- Closes the right side of a pool robot's white shell. Sizes in mm: "out" from the centre plane, y rearward, z above the floor.
- Outer face: 155 out at z 121, leaning in by 0.025 per mm. It breaks at a crease (z 170 in front, 183 at the rear) into a shoulder, which meets the lid near 147 out, z 197.
- Seams of about 0.5: panel ends at y -116 (fascia) and 156 (rear cap), at the foot. Both neighbours have wedge tongues, 1.7 under the outer face, that reach 2.6 behind the panel at the foot and run out at z 192.
- Hull: three bosses for tapping screws 4.2 x 16, tops at z 146, 140 out, y -98, 28 and 114; open from above until the deck goes on, which reaches 142 out with its underside at z 165. A wall stands 133.5 out.
- A coloured strip, 1.2 thick, stands 0.5 proud: y -57 to 48, z 129 to 141.5, with a gate stub behind y 0, z 138.75.
- Sun, chlorinated water, knocks.
- 20,000 a year.

The panel is a visible skin with no structural load, so sunlight picks the material: ASA, injection moulded with a 3 mm wall and drawn sideways off its core.

Screws through the face would show. Three tabs therefore reach inward over the hull's bosses and are screwed from above, before the deck covers them; to change a panel, the deck must come off first. Each tab is 15 mm wide and only 2 mm thick, with a cheek on both sides to stiffen it. It ends 134.5 mm out, clear of the hull's wall. The screw holes run up and down, across the draw, so the mould needs a slide that pulls their pins down and clear before the panel leaves the core.

Both ends are rebated from behind to a lip of 1.5 mm. The neighbours' tongues lie 1.7 mm deep, which leaves 0.2 mm of play, and they close the seam from behind up to about z 180. The rebates follow the wedge of the tongues.

The coloured strip sits in a recess 0.7 mm deep, with 0.1 mm of room all round. A small well, 0.8 mm deeper, takes the stub of the strip's gate, so that it lies flat when bonded. Behind the well 1.5 mm of wall remains.

The model, in CadQuery:

```python
"""Right panel."""

import math
import cadquery as cq

SIDES = (1, -1)
DRAFT, CORE_DRAFT = 0.75, 0.6
SHELL_WALL = 3
SEAM = 0.5
SHUT_OFF = 3.5  # the lean of an edge along which a mould's cavity shuts on its core


def polar(r, angle, centre=(0, 0)):
    return (centre[0] + r * math.cos(math.radians(angle)), centre[1] + r * math.sin(math.radians(angle)))


def lean(height, draft=DRAFT):
    return height * math.tan(math.radians(draft))


BIG = (4.2, 16, 3.4, 4.7, 9)
CLEAR = 3
SHELL_Z, SHELL_LEAN = 121, 0.025
FOOT, EAVE = (155, -249, 220, 54, 40), (147, -234, 198, 59, 58)
CREASE_Z = (134, 134, 134, 134, 134, 134.5, 136, 142, 154, 163, 167, 169, 172, 176, 180, 182, 183, 184, 185, 185, 185, 185, 185, 185, 185)
LEDGE = [0] * 9 + [0.1, 0.3] + [0.45] * 6 + [0.65] + [1] * 7  # how flat the shoulder above the crease lies
CROWN_Z, CROWN_Y = 209, 50
LID_EDGE = (146.5, 196.5)
CAP_SEAM_Y = 157
LAP_Z, LAP_IN, LAP_PLAY = 192, 1.7, 0.2  # fascia and rear cap lap behind the side panels
SIDE_INLAY = ((-57, 129), (-47, 129), (-40, 136), (48, 136), (42, 141.5), (-45, 141.5))
INLAY_SUNK = 0.7
INLAY_GATE = (0, (SIDE_INLAY[3][1] + SIDE_INLAY[4][1]) / 2)  # on its back
STUB_WELL = (4.4, 0.8)  # room behind each inlay for the stub of its gate
PANEL_SCREW_X = 140
PANEL_SCREW_Y = (-98, 28, 114)
PANEL_SCREW_Z = 146
PANEL_TAB_T = 2
HINGE_Y = -142
HINGE_Z = 192
HINGE_SEAM_R = 24


def plan(half, front, rear, r_front, r_rear, bow=5):
    """Stations on half an outline, from the middle of the bowed front to the middle of the rear."""
    sx, rx, y0, y1 = half - r_front, half - r_rear, front + bow + r_front, rear - r_rear
    return [*[(sx * f, front + bow * f * f) for f in (0, 0.3, 0.6, 0.85)], *[polar(r_front, a, (sx, y0)) for a in (-83, -67, -50, -33, -16, -2)],
            *[(half, y0 + (y1 - y0) * f) for f in (0.05, 0.14, 0.3, 0.5, 0.7, 0.86, 0.95)],
            *[polar(r_rear, a, (rx, y1)) for a in (2, 22, 45, 68, 88)], *[(rx * f, rear) for f in (0.85, 0.5, 0)]]


def inset(outline, d):
    return tuple(v + d * way for v, way in zip(outline, (-1, 1, -1, -1, -1)))


def crown(x, y):
    return CROWN_Z - 8 * (x / 150) ** 2 - (7 * ((CROWN_Y - y) / 280) ** 2 if y < CROWN_Y else 11 * ((y - CROWN_Y) / 140) ** 2.5)


def ring(points):
    base = plan(*FOOT)
    knots, halves = [0], []
    for a, b in zip(base, base[1:]):
        knots.append(knots[-1] + math.dist(a, b))
    for s in SIDES:
        p = [cq.Vector(s * x, y, z) for x, y, z in points]
        ways = [cq.Vector((p[i].x - p[i - 1].x) / (knots[i] - knots[i - 1]), 0, 0) for i in (1, -1)]
        halves.append(cq.Edge.makeSpline(p, tangents=ways, parameters=knots, scale=False))
    return halves


def skinned(bands):
    """A solid lofted through bands of rings: smooth within a band, creased between them."""
    faces = []
    for band in bands:
        for k in (0, 1):
            faces += cq.Solid.makeLoft([cq.Wire.assembleEdges([r[k]]) for r in band]).Faces()
    ends = [cq.Face.makeFromWires(cq.Wire.assembleEdges(r)) for r in (bands[0][0], bands[-1][-1])]
    return cq.Workplane(obj=cq.Solid.makeSolid(cq.Shell.makeShell(faces + ends)).fix())


def skin(wall=0.0):
    """The outer body of the shell, or what lies a wall inside it."""
    mix = lambda a, b, f: tuple(u + (v - u) * f for u, v in zip(a, b))
    foot = [(*p, SHELL_Z - 4 * abs(wall)) for p in plan(*inset(FOOT, wall - 4 * abs(wall) * SHELL_LEAN))]
    crease = [(*plan(*inset(FOOT, wall + (z - SHELL_Z) * SHELL_LEAN))[k], z - wall * (0.2 + 0.7 * LEDGE[k])) for k, z in enumerate(CREASE_Z)]
    eave = [(*p, crown(*p) - 3.5 - wall * 0.55) for p in plan(*inset(EAVE, wall * 0.85))]
    step = [mix(mix(c, e, 0.15), (*mix(c, e, 0.7)[:2], c[2] + 2), f) for c, e, f in zip(crease, eave, LEDGE)]
    arris = [(*p, crown(*p) - 1 - wall * 0.85) for p in plan(*inset(EAVE, 2.8 + wall * 0.5))]
    brow = plan(*inset(EAVE, 8 + wall * 0.15))
    top = [[(*(q := mix((0, 20), p, f)), (crown(*q) if f > 0.2 else CROWN_Z) - wall) for p in brow] for f in (1, 0.85, 0.68, 0.5, 0.32, 0.14)]
    foot, crease, step, eave, arris, *top = map(ring, (foot, crease, step, eave, arris, *top))
    return skinned([(foot, crease), (crease, step), (step, eave), (eave, arris, top[0]), top])


def across_shell(*points):
    """A prism over the whole width of the shell, from its outline in y and z."""
    return cq.Workplane("YZ", origin=(-200, 0, 0)).polyline(points).close().extrude(400)


def fascia_zone(grow=0.0):
    """All in front of the front seam, which is rounded about the lid's hinge."""
    r, hinge = HINGE_SEAM_R + grow, (HINGE_Y, HINGE_Z)
    foot, arc = (HINGE_Y + r + lean(HINGE_Z - 90, 1), 90), [polar(r, a, hinge) for a in (1, 30, 60)]
    return (
        cq.Workplane("YZ", origin=(-200, 0, 0))
        .moveTo(*arc[0])
        .threePointArc(arc[1], arc[2])
        .lineTo(HINGE_Y, 260)
        .lineTo(-300, 260)
        .lineTo(-300, 90)
        .lineTo(*foot)
        .close()
        .extrude(400)
    )


def top_zone(grow=0.0):
    """All that lies between the seams along the side panels' upper edges."""
    x, z = LID_EDGE[0] + grow * math.sqrt(2), LID_EDGE[1]
    return (
        cq.Workplane("XZ", origin=(0, 250, 0))
        .polyline([(x + 40, z + 40), (-x - 40, z + 40), (-x + 50, z - 50), (x - 50, z - 50)])
        .close()
        .extrude(500)
    )


def cap_zone(grow=0.0):
    """All behind the side panels."""
    y = CAP_SEAM_Y - grow
    return across_shell((y - lean(70, 1), 90), (300, 90), (300, 260), (y + lean(100, 1), 260))


def lap(way, depth=LAP_IN, grow=0.0):
    """All that lies a depth under the skin in a wedge behind the front seam (way 1), or before the rear one (-1). The wedge runs out at LAP_Z."""
    y = (HINGE_Y + HINGE_SEAM_R if way > 0 else CAP_SEAM_Y + SEAM) + way * grow
    edge = [(y + way * lean(LAP_Z - z, SHUT_OFF), z) for z in (SHELL_Z - grow, LAP_Z + 2)]
    return skin(depth).intersect(across_shell(*edge, *[(y - 6 * way, z) for _, z in edge[::-1]]))


def panel_face():
    """The side panel's outer face, with its normal into the wall; places on it count from the floor."""
    return cq.Plane(origin=(-FOOT[0] - SHELL_Z * SHELL_LEAN, 0, 0), xDir=(0, 1, 0), normal=(1, 0, -SHELL_LEAN))


def panel_tab():
    """A tab with two cheeks; it lies on a boss of the hull and is screwed from above."""
    root, tip, z = -FOOT[0], 5.5 - PANEL_SCREW_X, PANEL_SCREW_Z
    block = cq.Workplane("YZ", origin=(root, 0, z + 6)).rect(15, 16).extrude(tip - root, taper=DRAFT)
    room = (
        cq.Workplane("ZY", origin=(tip, 0, z + (PANEL_TAB_T + 16) / 2))
        .rect(16 - PANEL_TAB_T, 12.4)
        .extrude(tip - root, taper=CORE_DRAFT)
    )
    slope = (
        cq.Workplane("XZ", origin=(0, 10, 0))
        .polyline([(tip + 6, z), (tip - 30, z), (tip - 30, z + 18)])
        .close()
        .extrude(20)
    )
    r = BIG[CLEAR] / 2
    clearance = cq.Solid.makeCone(r + lean(3, CORE_DRAFT), r, 3, cq.Vector(-PANEL_SCREW_X, 0, z))
    return block.cut(room).intersect(slope).cut(clearance)


def inlay_outline(grow=0.0):
    outline = cq.Wire.makePolygon([cq.Vector(y, z, 0) for y, z in SIDE_INLAY], close=True)
    outline = outline.fillet2D(1, outline.Vertices())
    return outline.offset2D(grow)[0] if grow else outline


# the part of the shell's wall between the seams
zone = (
    cq.Workplane("XY")
    .box(80, 400, 170)
    .translate((-160, 0, 175))
    .cut(fascia_zone(SEAM))
    .cut(cap_zone(SEAM))
    .cut(top_zone(SEAM))
)
panel = skin().intersect(zone).cut(skin(SHELL_WALL))
for way in SIDES:
    panel = panel.cut(lap(way, LAP_IN - LAP_PLAY, SEAM))

# screw tabs, rooted in the wall
tab, inside = panel_tab(), skin(SHELL_WALL / 2)
for y in PANEL_SCREW_Y:
    panel = panel.union(tab.translate((0, y, 0)).intersect(inside))

# seat of the inlay, with a well for the stub of its gate
seat = cq.Solid.extrudeLinear(inlay_outline(0.1), [], cq.Vector(0, 0, 1 + INLAY_SUNK)).moved(cq.Location((0, 0, -1)))
well = cq.Solid.makeCone(
    STUB_WELL[0] / 2, STUB_WELL[0] / 2 - lean(STUB_WELL[1], 20), STUB_WELL[1], cq.Vector(*INLAY_GATE, INLAY_SUNK)
)
panel = panel.cut(seat.moved(panel_face().location)).cut(well.moved(panel_face().location))

result = panel
```
